A breaker's spring drive can start with the cabinet door open, so its charging wheel, pinion and crank need a cover that still shows a 64 mm marker, stopping 100 mm right of the wheel's axis when the spring is run down, or 99 mm left and 12 mm above it when the spring is charged; 300 are needed a year. From that axis and the drive plate's face, the wheel has a radius of 204 mm with its front at 99 mm, the pinion (40 mm radius) sits at (167, -167), the marker's screw reaches 146 mm, and four M8 posts end at 163 mm, at (-208, -65), (-60, 223), (326, 145) and (326, -155). A connecting rod leaves to the right, 117 to 136 mm from the plate, and sweeps ±76 mm where it passes the cover's edge; a 16 mm shaft passes forward at (-196, 197) and stays when the cover comes off, coils behind stand 84 mm high, and a motor's body begins 230 mm below the axis.

A folded pan does it in one piece: 1.52 mm aluminium 5052, 573 x 456 mm, laser-cut and bent. Its lower edge is 215 mm below the axis, between the pinion and the motor.

The rim is 75 mm deep. It ends 90 mm from the plate, so it overlaps the wheel's front by nearly 10 mm and still clears the coils. Behind the rim the rear 16 mm of the teeth stay open to the side, so the space round the guard has to be closed off from the operator as well.

On the right the rim has a notch 180 mm wide and 54 mm deep for the connecting rod, with 14 mm to spare at each end of its sweep. The top left corner is cut off at 45 degrees, 145 mm each way, and the rim runs along the cut, 25 mm off the wheel's teeth as on the left. The shaft passes 39 mm outside it, so the cover comes off with the shaft in place. A slot for the shaft, open to the edge, would leave 22 x 36 mm open above it, less than 100 mm from the teeth, where an opening of this size calls for 200 mm.

Five slots, 6 x 70 mm, stand at each of the marker's two stops. They are too narrow for a finger, but together they show a patch 54 mm wide.

CAD program (build123d, mm):

```python
"""Drive guard. It covers wheel, pinion and crank; the slots show the marker at the left when the spring is charged, at the right when it is run down.

The origin is in the middle of the front face, 56.5 right of the wheel's axis (CAM_AT), 13 above it and 164.6 from the drive plate; z points away from the plate."""

from math import atan2, cos, degrees, dist, radians, sin
from build123d import *

CLEAR = {4: 4.5, 5: 5.5, 6: 6.6, 8: 9, 10: 11, 12: 13.5, 16: 17.5, 20: 22, 24: 26}  # clearance holes
SHEET_T, SHEET_BEND = 1.52, 2
CAM_AT = (560, 625)
CHARGED = 187
THROW = 100
GUARD_SPAN = ((330, 410), (903, 866))
GUARD_RIM = 75
GUARD_NOTCH = (180, 54)
GUARD_POSTS = ((352, 560), (500, 848), (886, 770), (886, 470))
GUARD_CORNER = 145  # cut off at the top left, both ways
UP = (Align.CENTER, Align.CENTER, Align.MIN)
CUT = Mode.SUBTRACT


def polar(radius, angle, centre=(0, 0)):
    return centre[0] + radius * cos(radians(angle)), centre[1] + radius * sin(radians(angle))


def heading(a, b):
    return degrees(atan2(b[1] - a[1], b[0] - a[0]))


def toward(a, b, length):
    return polar(length, heading(a, b), a)


def outline(*corners, on=Plane.XY):
    """A polygon; a third number rounds that corner, or chamfers it if negative."""
    points = []
    for k, c in enumerate(corners):
        cut = len(c) > 2 and c[2] < 0
        points += [toward(c, corners[n % len(corners)], -c[2]) for n in (k - 1, k + 1)] if cut else [c[:2]]
    if sum(a[0] * b[1] - b[0] * a[1] for a, b in zip(points, points[1:] + points[:1])) < 0:
        points.reverse()
    with BuildSketch() as sketch:
        Polygon(*points, align=None)
        for radius in sorted({c[2] for c in corners if len(c) > 2 and c[2] > 0}):
            spots = [c[:2] for c in corners if c[2:] == (radius,)]
            fillet([v for v in sketch.vertices() if any(dist((v.X, v.Y), s) < 1e-4 for s in spots)], radius)
    return on * sketch.sketch


def rounded(length, width, radius, centre=(0, 0), z=0, rim=0):
    """A rectangle with round corners; with rim, a frame of that width."""
    with BuildSketch(Plane.XY.offset(z)) as sketch:
        with Locations(centre):
            RectangleRounded(length, width, radius)
            if rim:
                RectangleRounded(length - 2 * rim, width - 2 * rim, max(radius - rim, 0.5), mode=CUT)
    return sketch.sketch


def folded(path, t, radius, on=Plane.XY):
    """The section of a sheet with square bends; the metal lies left of the path."""
    ways = [((b[0] - a[0]) / dist(a, b), (b[1] - a[1]) / dist(a, b)) for a, b in zip(path, path[1:])]
    near, far = [], []
    for k, (x, y) in enumerate(path):
        legs = ways[max(k - 1, 0):k + 1]
        inner = (x - t * sum(w[1] for w in legs), y + t * sum(w[0] for w in legs))
        left = legs[0][0] * legs[-1][1] - legs[0][1] * legs[-1][0]
        near.append((x, y, radius + t * (left > 0)) if left else (x, y))
        far.append((*inner, radius + t * (left < 0)) if left else inner)
    return outline(*near, *far[::-1], on=on)


def rounds(d, z0, z1, places=((0, 0),), on=Plane.XY, mode=Mode.ADD):
    """Round bosses between two heights over a plane."""
    with Locations(*[on.location * Pos(x, y, min(z0, z1)) for x, y in places]):
        Cylinder(d / 2, abs(z1 - z0), align=UP, mode=mode)


def holes(d, z0, z1, places=((0, 0),), on=Plane.XY):
    rounds(d, z0, z1, places, on, CUT)


THROW_AT = polar(THROW, 0, CAM_AT)
GUARD_AT = tuple(sum(pair) / 2 for pair in zip(*GUARD_SPAN))


def about(origin, points):
    return [(x - origin[0], y - origin[1], *rest) for x, y, *rest in points]


def pan(length, width, depth):
    """A sheet with four flanges folded toward -z; its face lies on z = 0."""
    corner = SHEET_BEND + SHEET_T
    with BuildPart() as part:
        for across, along, plane in ((length, width, Plane.XZ), (width, length, Plane.YZ)):
            path = [(across / 2, -depth), (across / 2, 0), (-across / 2, 0), (-across / 2, -depth)]
            extrude(folded(path, SHEET_T, SHEET_BEND, plane), along / 2 - corner, both=True)
    return part.part


(left, low), (right, high) = GUARD_SPAN
corner, bend = Pos(*about(GUARD_AT, [(left, high)])[0]), SHEET_BEND + SHEET_T
reach = GUARD_CORNER + bend
with BuildPart() as part:
    add(pan(right - left, high - low, GUARD_RIM))
    holes(CLEAR[8], -SHEET_T, 0, about(GUARD_AT, GUARD_POSTS))
    extrude(Plane.YZ * rounded(GUARD_NOTCH[0], 2 * GUARD_NOTCH[1], 5, (CAM_AT[1] - GUARD_AT[1], -GUARD_RIM)), right - left, mode=CUT)  # for the connecting rod
    extrude(corner * outline((-1, -reach), (bend, -reach), (reach, -bend), (reach, 1), (-1, 1)), -GUARD_RIM, mode=CUT)  # the closing handle's shaft passes outside this corner
    extrude(corner * Pos(GUARD_CORNER / 2, -GUARD_CORNER / 2) * Rot(0, 0, 135) * folded([(0, -GUARD_RIM), (0, 0), (-10, 0)], SHEET_T, SHEET_BEND, Plane.XZ),
            GUARD_CORNER * cos(radians(45)) - bend, both=True)  # the rim along the cut
    with BuildSketch():
        with Locations(*about(GUARD_AT, [THROW_AT, polar(THROW, -CHARGED, CAM_AT)])):
            with GridLocations(12, 1, 5, 1):
                SlotOverall(70, 6, rotation=90)
    extrude(amount=-SHEET_T, mode=CUT)

result = part.part
```
